This is the lower half of a gearbox that turns a side brush under a robot vacuum. Datum: output axis, z up from the floor, mm.

- Output shaft: PA6, journal 6.05 under the gear and tapering to 5.9 at its lower end, going down through a 15.4 hole in the robot's floor (z 10 to 12). Its 24.7 mm gear has its lower face at z 16.6. A felt seal lies below z 10.5.
- Two steel pins, 2 × 14, fixed here with lower ends at z 13.3: at (12.3, 8.6) and (22.7, 0). They carry double gears up to 21.7 across, whose lower ends lie at z 16.6 and 19.8.
- The motor's pinion hangs from the lid at (12.3, −8.6).
- Flat lid from z 26.4 up, with short posts under it. Its bores steady the upper ends of both pins and the output shaft's 3 mm upper journal (z 22 to 26).
- Floor bosses with tops at z 24.6, for 2.2 mm screws: (−18, 0), (33, 14.5), (33, −14.5). The same screws hold the lid.
- Output 160 rpm, 0.15 N m at most. Hair and dust outside.
- 200,000 a year, two per robot.

At 160 rpm and 0.15 N m the output needs only a plain bearing, so the case itself is the bearing: acetal, which slides well on the PA6 shaft without an inserted bush. The bore is 6.2 mm, straight and 6 mm long. The gear pushes with 0.15 / 0.012 = 12.5 N, or 0.34 MPa if the whole length bears. The journal tapers, so when new it bears only near the top: over 1 mm that is 12.5 / (6.05 × 1) = 2.1 MPa at full torque, until wear spreads the load.

The bearing's boss reaches down into the hole in the robot's floor, to z 10.5, where the felt covers its end against hair.

Walls and floor are 1.5 mm and follow the gears closely. Posts under the three gears end 0.1 mm below them. The pins need more grip than the floor offers, so short bosses below it lengthen their seats; these end 0.4 mm above the robot's floor. The seats are 1.96 mm for a press fit.

Three ears at the rim lie between lid and floor bosses, so one set of screws closes the gearbox and mounts it. Everything draws upward or downward from a simple injection mould.

CAD program (CadQuery, mm):

```python
"""Brush case."""

import math
import cadquery as cq

DRAFT = 0.6
SMALL, LARGE = 2.2, 2.9  # thread-forming screws
CLEAR = {SMALL: 2.6, LARGE: 3.3}
BELLY = 10
PINION = 12
BRUSH_MODULE, BRUSH_TEETH, BRUSH_OUT_TEETH = 0.5, 42, 48
BRUSH_FOLD = 35  # the gear train is folded back beside its output
BRUSH_CASE_Z, BRUSH_LID_Z, BRUSH_WALL = 14.5, 26.4, 1.8
BRUSH_PIN_Z = 13.3
BRUSH_EARS = ((-18, 0), (33, 14.5), (33, -14.5))


def tan(angle):
    return math.tan(math.radians(angle))


def polar(r, angle, about=(0, 0)):
    return about[0] + r * math.cos(math.radians(angle)), about[1] + r * math.sin(math.radians(angle))


def hull(circles, z):
    """A band drawn round circles (x, y, r), given anticlockwise, at height z."""
    pairs = list(zip(circles, circles[1:] + circles[:1]))
    normals = [
        math.degrees(math.atan2(b[1] - a[1], b[0] - a[0]) - math.acos((a[2] - b[2]) / math.dist(a[:2], b[:2])))
        for a, b in pairs
    ]
    band = cq.Workplane("XY", origin=(0, 0, z)).moveTo(*polar(circles[0][2], normals[-1], circles[0]))
    for (a, b), before, after in zip(pairs, normals[-1:] + normals, normals):
        middle = before + (after - before) % 360 / 2
        band = band.threePointArc(polar(a[2], middle, a), polar(a[2], after, a)).lineTo(*polar(b[2], after, b))
    return band.close()


def posts(points, d, z0, z1):
    """Drafted posts, narrowing from z0 to z1."""
    profile = [(0, z0), (d / 2, z0), (d / 2 - abs(z1 - z0) * tan(DRAFT), z1), (0, z1)]
    out = cq.Workplane("XY")
    for x, y in points:
        out = out.add(
            cq.Workplane("XZ", origin=(x, y, 0)).polyline(profile).close().revolve(360, (0, 0), (0, 1))
        )
    return out


def holes(points, d, z0, z1):
    return cq.Workplane("XY", origin=(0, 0, z0)).pushPoints(points).circle(d / 2).extrude(z1 - z0)


BRUSH_SECOND = polar(BRUSH_MODULE * (PINION + BRUSH_OUT_TEETH) / 2, BRUSH_FOLD)
BRUSH_SPAN = BRUSH_MODULE * (PINION + BRUSH_TEETH) / 2
BRUSH_SLANT = math.degrees(math.asin(BRUSH_SECOND[1] / BRUSH_SPAN))
BRUSH_FIRST = polar(BRUSH_SPAN, -BRUSH_SLANT, BRUSH_SECOND)
BRUSH_MOTOR = (BRUSH_SECOND[0], -BRUSH_SECOND[1])


def brush_outline(inset, z):
    circles = [(0, 0, 14.7 - inset)]
    circles += [(*p, 13.3 - inset) for p in (BRUSH_MOTOR, BRUSH_FIRST, BRUSH_SECOND)]
    return hull(circles, z).val()


def brush_body(inset, z, r):
    """The outline at the lid, narrowing down to z, with its bottom edge rounded."""
    bottom = brush_outline(inset + (BRUSH_LID_Z - z) * tan(DRAFT), z)
    top = brush_outline(inset, BRUSH_LID_Z)
    return cq.Workplane(obj=cq.Solid.makeLoft([bottom, top], True)).faces("<Z").edges().fillet(r)


floor = BRUSH_CASE_Z + 1.5
case = brush_body(0, BRUSH_CASE_Z, 2.25)

for ear in BRUSH_EARS:
    inward = cq.Vector(*ear) + (cq.Vector(12, 0) - cq.Vector(*ear)).normalized() * 6
    case = case.union(hull([(*ear, 3), (inward.x, inward.y, 4)], BRUSH_LID_Z - BRUSH_WALL).extrude(BRUSH_WALL))
case = case.cut(holes(BRUSH_EARS, CLEAR[SMALL], BRUSH_LID_Z - BRUSH_WALL, BRUSH_LID_Z))

case = case.cut(brush_body(1.5, floor, 0.75))

# Output boss, with a fillet round the foot
case = (
    case.union(posts([(0, 0)], 10, BRUSH_CASE_Z, BELLY + 0.5))
    .edges(cq.selectors.BoxSelector((-6, -6, BRUSH_CASE_Z - 0.1), (6, 6, BRUSH_CASE_Z + 0.1), boundingbox=True))
    .fillet(0.75)
)

case = (
    case.union(posts([(0, 0)], 9, floor, floor + 0.5))
    .union(posts([BRUSH_SECOND], 4.4, floor, floor + 0.5))
    .union(posts([BRUSH_FIRST], 4.4, floor, floor + 3.7))
    .union(posts([BRUSH_FIRST, BRUSH_SECOND], 4.4, BRUSH_CASE_Z, BRUSH_PIN_Z - 0.9))
    .cut(holes([(0, 0)], 6.2, BELLY, floor + 1))
    .cut(holes([BRUSH_FIRST, BRUSH_SECOND], 1.96, BRUSH_PIN_Z, BRUSH_LID_Z))
)

result = case
```
